At the tail of a toy buggy a mock spare wheel lies at a slant between two cage sides. One part must hold it and tie the sides together. Datum: middle of the spare's underside; x down the slope to the rear, y across, z square to the spare, mm.

- Each cage side has three sockets along y, 2.1 across and 2.4 deep. They open at y ±22.4 (x -23.9, z -3), ±17.7 (x 11.8, z -3) and ±17.7 (x 15.6, z -11.4).
- The spare is 45 across, with its rim at z 0. Its hub floor rests at z 4.7 and has a 2.2 hole.
- The sides are ABS and stay on for good.
- The tail should look closed.
- A child may lift the 250 g car by the spare's edge.
- 100,000 a year.

Six sockets in three lines suggest three cross bars, each 2.8 mm thick, with 2 mm pegs on their ends. Moulded in ABS, the pegs can be cemented into ABS cage sides. The mould's parting runs through the three bars.

A 1.2 mm plate joins the two upper bars, and a panel 1.3 mm thick drops from the middle bar to the lowest one and closes the tail. A post in the plate, 4.8 mm at its foot, brings the spare's seat to z 4.7. It has a 1.6 mm hole, 7 mm deep, for a tapping screw.

Lifting by the spare's edge bends the post with 2.5 x 22.5 = 56 N mm. At its thin end, 4.5 mm across, that is 6 MPa. Two rails stand on the plate 12 mm either side of the middle. They stiffen it, and end 0.1 mm below the spare's front rim, so a push there lands on them.

CAD program (CadQuery, mm):

```python
"""Spare carrier."""

import math
import cadquery as cq

SKIN = 1.2
DRAFT, FINE_DRAFT = 1, 0.6  # outer walls; ribs, bores and pockets
LEAD_IN = 0.3
PILOT = 1.6
BOSS_D = 4.2
PEG_D = 2
PEG_L = 2
SOCKET_IN = 2
CAGE_PLAN = [(-78, 15), (-54.5, 25), (-45, 28), (-25, 30.7), (39, 30.7), (55, 26.8), (80, 19.6)]
WAIST_Z = 75
TUMBLEHOME = 0.32
TAIL_HIGH = (79.6, 74)
TAIL_LOW = (79.6, 64.8)
TUBE_D = 2.6
SPARE_AT = (70, 0, 81.5)
SPARE_LEAN = 24
SPARE_R = 22.5
SPARE_SEAT = 4.7
CARRIER_Z = -3


def tan(degrees):
    return math.tan(math.radians(degrees))


def between(points, x):
    """The height of a polyline at x; its end pieces run on."""
    (x0, y0), (x1, y1) = next(((a, b) for a, b in zip(points, points[1:]) if x <= b[0]), points[-2:])
    return y0 + (y1 - y0) * (x - x0) / (x1 - x0)


def cage_y(x, z):
    return between(CAGE_PLAN, x) - TUMBLEHOME * max(z - WAIST_Z, 0)


SPARE = cq.Location(cq.Vector(*SPARE_AT), cq.Vector(0, 1, 0), SPARE_LEAN)


def in_side_view(place, x, z):
    """Where a point of a placed piece lies, as (x, z)."""
    x, _, z = (place * cq.Location(cq.Vector(x, 0, z))).toTuple()[0]
    return x, z


CARRIER_FRONT = in_side_view(SPARE, -SPARE_R - 1.4, CARRIER_Z)


def both_sides(half):
    """A closed outline from its half at +y."""
    return [(x, -y) for x, y in half] + half[::-1]


def cone(at, way, d, length, draft):
    """A round boss or hole from a point; it narrows along its way."""
    return cq.Solid.makeCone(d / 2, d / 2 - length * tan(draft), length, cq.Vector(*at), cq.Vector(*way))


def cage_pegs(place, socket):
    """A tube with shoulders and pegs that reach into one socket of each cage side."""
    reach = cage_y(*socket) - SOCKET_IN
    tip = reach + PEG_L
    x, z = in_side_view(place.inverse, *socket)
    half = [
        (0, tip),
        (PEG_D / 2 - LEAD_IN * tan(30), tip),
        (PEG_D / 2, tip - LEAD_IN),
        (PEG_D / 2, reach),
        (TUBE_D / 2 + 0.1, reach),
    ]
    return (
        cq.Workplane("XY", origin=(x, 0, z))
        .polyline(both_sides(half))
        .close()
        .revolve(360, (0, 0), (0, 1))
    )


def make_spare_carrier():
    """Drawn from the spare's underside."""
    (front_x, _), (rear_x, rear_z), (low_x, low_z) = (
        in_side_view(SPARE.inverse, *node) for node in (CARRIER_FRONT, TAIL_HIGH, TAIL_LOW)
    )

    carrier = (
        cq.Workplane("XY", origin=(0, 0, CARRIER_Z - SKIN / 2))
        .polyline(both_sides([(front_x, 15), (rear_x, 16)]))
        .close()
        .extrude(SKIN)
    )
    for node in (CARRIER_FRONT, TAIL_HIGH, TAIL_LOW):
        carrier = carrier.union(cage_pegs(SPARE, node))

    tail_panel = (
        cq.Workplane("XZ")
        .polyline([(rear_x + 0.05, rear_z), (rear_x + 1.38, rear_z), (low_x - 0.05, low_z), (low_x - 1.38, low_z)])
        .close()
        .extrude(16, both=True)
    )
    gate_pad = (
        cq.Workplane("XY", origin=(0, 0, CARRIER_Z))
        .center(front_x - 1.45 / 2, 0)
        .rect(1.45, 4)
        .extrude(-1)
    )
    # rails under the tyre
    rails = (
        cq.Workplane("XY", origin=(0, 0, CARRIER_Z))
        .pushPoints([((front_x + 2 + rear_x) / 2, s * 12) for s in (-1, 1)])
        .rect(rear_x - front_x - 2, 1.2)
        .extrude(-CARRIER_Z - 0.1)
    )
    boss = cone((0, 0, CARRIER_Z), (0, 0, 1), BOSS_D + 0.6, SPARE_SEAT - CARRIER_Z, DRAFT)
    # the cored hole for a tapping screw
    pilot = cone((0, 0, SPARE_SEAT), (0, 0, -1), PILOT, 7, FINE_DRAFT)

    return carrier.union(tail_panel).union(gate_pad).union(boss).union(rails).cut(pilot)


result = make_spare_carrier()
```
